Inside a robot's hub motor this fixed axle carries the turning wheel, holds the stator and leads five cables (three of 2.5 mm, one of 3, one of 4) into the chassis. Along its length from the tyre's middle, outboard positive, sit a 15 x 9 mm bearing at 11 to 20, a stator hub of 20 mm bore with a 6 mm key at -16 to 2, the cables' entry near -23, a 20 x 7 mm bearing at -37 to -30, a 20 mm shaft seal at -44.5 to -38.5, and a clamp from -97 to -55 that grips flats 17 mm apart in a 19 mm slot with 18 kN. Bearing and seal go on over the clamped end. The wheel pushes with up to 950 N at zero, the motor twists with 16 N m, magnets drag the rotor aside as it is fitted from outboard, and 400 are needed a year.

The clamp sets the material. It squeezes a stub that must be hollow for the cables, and with a 12 mm bore only 2.5 mm of wall is left under each flat. Bending is milder: 950 N × 55 mm on about 525 mm³ is 100 MPa. I take 42CrMo4, quenched and tempered to a yield of 750 MPa, turned from bar, with flats, keyseat and cable slot milled and the seats ground.

The stub is 19 mm, so the 20 mm bearing and seal pass over it freely. A 23 mm collar between -30 and -16 locates the inner bearing on one side and the stator hub on the other. The cable slot, 10 x 12 mm, opens through it into the bore, which ends there and leaves the outboard end solid but for a thread.

One circlip groove keeps the stator on. Another, behind the clamp, keeps the wheel on if screws slacken. An M8 thread in the tip takes a guide rod that steers the rotor past the magnets' pull.

The model, in CadQuery:

```python
"""Axle. Quenched and tempered, with a yield of 750 MPa. A guide rod, screwed into its tip, leads the outer bearing while the magnets pass over the stator."""

from math import radians, tan
import cadquery as cq

PITCH = {3: 0.5, 4: 0.7, 5: 0.8, 6: 1, 8: 1.25, 10: 1.5}
OUTER_BEARING, OUTER_BEARING_Z = (15, 32, 9, 20.4), 11  # 6002: bore, outside, width, inner ring
INNER_BEARING, INNER_BEARING_Z = (20, 32, 7, 23.8), -37  # 6804
CARRIER_HUB = (-16, 2)
CARRIER_D = 20
AXLE_END, AXLE_FLATS, FLATS_END, AXLE_BORE, AXLE_BORE_END, COLLAR_D = -102, 17, -55, 12, -17, 23
STUB_D, STUB_END = 19, -48.5  # bearing and seal pass freely over the clamped end
AXLE_POINT, GUIDE_THREAD = AXLE_BORE / 2 / tan(radians(70)), (8, 10)
KEY, KEY_Z, KEY_DEPTH, LEAD_SLOT, LEAD_SLOT_Z = (6, 14), -6, 3.5, (10, 12), -23  # DIN 6885 key
CIRCLIP_GROOVE = (19, 1.3)
PRESS = 0.03
END_FLOAT = 0.2
OUTER_JOURNAL, INNER_JOURNAL = (bearing[0] - 0.012 for bearing in (OUTER_BEARING, INNER_BEARING))  # g6: the inner rings stand still, and slide on
BOSS_END = INNER_BEARING_Z + INNER_BEARING[2]
AXLE_INBOARD = [(STUB_D / 2 - 1.2, AXLE_END), (STUB_D / 2, AXLE_END + 2), (STUB_D / 2, STUB_END), (INNER_JOURNAL / 2, STUB_END + 2), (INNER_JOURNAL / 2, BOSS_END), (COLLAR_D / 2, BOSS_END)]
AXLE_TIP, AXLE_SHOULDER = OUTER_BEARING_Z + OUTER_BEARING[2], OUTER_BEARING_Z - END_FLOAT
AXLE_OUTBOARD = [(OUTER_BEARING[0] / 2 - 0.5, AXLE_TIP), (OUTER_JOURNAL / 2, AXLE_TIP - 1), (OUTER_JOURNAL / 2, AXLE_SHOULDER), (CARRIER_D / 2 - 0.5, AXLE_SHOULDER),
                 ((CARRIER_D + PRESS) / 2, AXLE_SHOULDER - 1), ((CARRIER_D + PRESS) / 2, CARRIER_HUB[0]), (COLLAR_D / 2, CARRIER_HUB[0])]
CLAMP = (44, 42)
STUB_GROOVE_D, STUB_GROOVE_Z = 18, FLATS_END - CLAMP[1] - END_FLOAT - CIRCLIP_GROOVE[1]  # DIN 471 for a shaft of 19


def level(z):
    return cq.Workplane("XY", origin=(0, 0, z))


def side(y):
    """The plane square to Y at y, facing -Y, with coordinates (x, z); z runs along the axle from the tyre's middle."""
    return cq.Workplane("XZ", origin=(0, y, 0))


def tapped(plane, d, depth):
    """A blind tapped hole down from the plane, with the drill's run-on."""
    thread = plane.circle(d / 2).extrude(-depth)
    drill = plane.circle((d - PITCH[d]) / 2).extrude(-(depth + 3 * PITCH[d]))
    return thread.union(drill)


axle = (
    cq.Workplane("XZ")
    .polyline([(AXLE_BORE / 2, AXLE_END), *AXLE_INBOARD, *reversed(AXLE_OUTBOARD), (0, AXLE_TIP), (0, AXLE_BORE_END + AXLE_POINT), (AXLE_BORE / 2, AXLE_BORE_END)])
    .close()
    .revolve(360, (0, 0, 0), (0, 1, 0))
)
axle = axle.cut(
    level(AXLE_END)
    .pushPoints([(0, s * (AXLE_FLATS / 2 + 2)) for s in (-1, 1)])
    .rect(COLLAR_D, 4)
    .extrude(FLATS_END - AXLE_END)
)
axle = axle.cut(side(COLLAR_D / 2).center(0, KEY_Z).slot2D(KEY[1], KEY[0], 90).extrude((COLLAR_D - CARRIER_D) / 2 + KEY_DEPTH))
axle = axle.cut(side(0).center(0, LEAD_SLOT_Z).slot2D(LEAD_SLOT[1], LEAD_SLOT[0], 90).extrude(COLLAR_D))
for d, z in ((CIRCLIP_GROOVE[0], CARRIER_HUB[1]), (STUB_GROOVE_D, STUB_GROOVE_Z)):
    axle = axle.cut(level(z).circle(COLLAR_D / 2).circle(d / 2).extrude(CIRCLIP_GROOVE[1]))
axle = axle.cut(tapped(level(AXLE_TIP), *GUIDE_THREAD))

result = axle
```
